- The first gear of a servo's reduction, carried by the motor's shaft.
- Datum: the motor's mounting face, z along the shaft.
- Shaft: 1.00 across, plain, ending at z 3.2. A boss on the motor reaches z 0.6.
- It drives a 37-tooth wheel at 37:8: module 0.3, 20 degrees, shift -0.5, centre distance 6.75, from z 1.85 to 2.85. Backlash 0.05.
- It turns inside a bore 3.6 across that is closed at z 3.5.
- 4.0 mN m at stall, up to 31,000 rpm, both ways, lightly greased.
- One per servo, 3,000 servos a year.

Eight teeth follow from the ratio. A shift of +0.5 keeps the centres and leaves a 1.95 root, so there is 0.48 of metal around the shaft. The 3.2 tip clears the bore by 0.2.

The load is small: 4.0 mN m at 1.2 mm radius is 3.3 N, about 620 MPa on the flanks at stall. Stainless 303 is accepted for that because it turns and hobs cleanly at this size. It is drilled and reamed first, then hobbed on its bore so that the teeth run true.

There is no room for a screw or key, so the 0.985 bore is a press fit. Even 0.003 of grip holds about 50 mN m. At the full 0.015 the soft hub yields, so the fit needs a push-off test. A 0.3 chamfer at the lower end starts it on the shaft. The 1.6 length covers the wheel with 0.25 below and 0.35 above.

CAD program (FreeCAD, mm):

```python
"""Motor pinion. z = 0 is its lower end, 1.6 above the motor's mounting face."""

import math
import FreeCAD as App
import Part
from FreeCAD import Vector


class Gear:
    def __init__(self, module, teeth, shift, tip_d, thinning):
        self.module = module
        self.teeth = teeth
        self.shift = shift
        self.tip_d = tip_d
        self.thinning = thinning


pressure_angle = 20
fine = 0.3
free = 0.025
motor_pinion = Gear(fine, 8, 0.5, 3.2, free)


def pitch_d(gear):
    return gear.module * gear.teeth


def root_d(gear):
    return gear.module * (gear.teeth - 2.5 + 2 * gear.shift)


seat_lead_in = 0.3
motor_pinion_l = 1.6
motor_pinion_bore = 0.985


def polar(radius, degrees):
    return Vector(radius * math.cos(math.radians(degrees)), radius * math.sin(math.radians(degrees)), 0)


def tooth_gaps(gear):
    """The gaps between involute teeth, with a tooth on +x."""
    alpha = math.radians(pressure_angle)
    base, root, tip = pitch_d(gear) / 2 * math.cos(alpha), root_d(gear) / 2, gear.tip_d / 2 + 0.02
    thickness = gear.module * (math.pi / 2 + 2 * gear.shift * math.tan(alpha)) - gear.thinning

    def half_gap(r):
        roll = math.acos(min(1, base / r))
        return 180 / gear.teeth - math.degrees(thickness / pitch_d(gear) + math.tan(alpha) - alpha - math.tan(roll) + roll)

    foot = max(base, root)
    radii = [foot + (tip - foot) * (k / 4) ** 2 for k in range(5)]
    edges = [Part.Arc(polar(root, -half_gap(root)), Vector(root, 0, 0), polar(root, half_gap(root))).toShape()]
    for side in (1, -1):
        outward = []
        if root < foot:
            outward.append(Part.LineSegment(polar(root, side * half_gap(root)), polar(foot, side * half_gap(foot))).toShape())
        flank = Part.BSplineCurve()
        flank.interpolate([polar(r, side * half_gap(r)) for r in radii])
        outward.append(flank.toShape())
        outward.append(Part.LineSegment(polar(tip, side * half_gap(tip)), Vector(tip + gear.module, 0, 0)).toShape())
        # Out along one side of the gap, back along the other
        edges += outward[::side]
    gap = Part.Face(Part.Wire(edges))
    return [gap.rotated(Vector(0, 0, 0), Vector(0, 0, 1), (k + 0.5) * 360 / gear.teeth) for k in range(gear.teeth)]


def circle_edge(part, d, z):
    return [e for e in part.Edges if isinstance(e.Curve, Part.Circle) and abs(2 * e.Curve.Radius - d) < 1e-3 and abs(e.Curve.Center.z - z) < 1e-3]


# The cylinder's seam is turned into a gap, so that it splits no tooth
part = Part.makeCylinder(motor_pinion.tip_d / 2, motor_pinion_l)
part = part.rotated(Vector(0, 0, 0), Vector(0, 0, 1), 180 / motor_pinion.teeth)
part = part.cut([gap.extrude(Vector(0, 0, motor_pinion_l)) for gap in tooth_gaps(motor_pinion)])
part = part.cut(Part.makeCylinder(motor_pinion_bore / 2, motor_pinion_l)).removeSplitter()
part = part.makeChamfer(seat_lead_in, circle_edge(part, motor_pinion_bore, 0))

result = part
Part.show(result)
```
